The flight controller of a six-rotor drone measures motion, and rotor vibration at 35 to 46 Hz upsets it. It needs a small carrier that floats on soft mounts over the frame's upper plate.

- Controller: 72 × 42 mm, 18 mm high, 80 g, flat base, held by foam tape. Its plugs are in the two short sides and one long side.
- Mounts: four gel cylinders, 10 mm in diameter and 10 mm high, with an M4 stud 10 mm long at each end; 0.5 N/mm each, up and down. Place them as you like; the frame plate can be drilled to suit.
- Free area on the plate: 100 mm across by 74 mm along the drone.
- Up and down, the carrier and its load must ring below 25 Hz.
- Dry, under a cover. 1,500 a year.

Four mounts give 2 N/mm together. To ring below 25 Hz they need at least 81 g on them, so the carrier need not be light; it must be flat and stiff. A plate of 1.9 mm 6061 weighs about 26 g. With the controller and nuts that makes about 110 g, and the set rings near 21 Hz.

The mounts stand beside the controller's long sides, at 30 mm across and 27 mm along from the middle. That leaves about 2 mm between the box and the nuts on the studs, and keeps the plugs in the short sides free. The plate is 76 × 68 mm, which fits the free area and leaves 4.75 mm of metal outside each hole. Corners are rounded to 7 mm.

It is laser-cut in one pass with its four 4.5 mm holes, then tumbled and anodised. No bends or threads are needed.

The part in OpenSCAD (millimetres):

```openscad
// Controller tray.

$fn = 96;

PLATE = 1.9;
CLEAR = 4.5;
DAMPER_AT = [30, 27];
TRAY = [76, 68];
CORNER = 7;
BOTH = [-1, 1];
eps = 0.01;

// A centred rectangle, its corners rounded.
module panel(size, radius) {
    offset(r = radius)
        square([size[0] - 2 * radius, size[1] - 2 * radius], center = true);
}

difference() {
    linear_extrude(height = PLATE)
        panel(TRAY, CORNER);

    for (i = BOTH, j = BOTH)
        translate([i * DAMPER_AT[0], j * DAMPER_AT[1], -eps])
            cylinder(d = CLEAR, h = PLATE + 2 * eps);
}
```
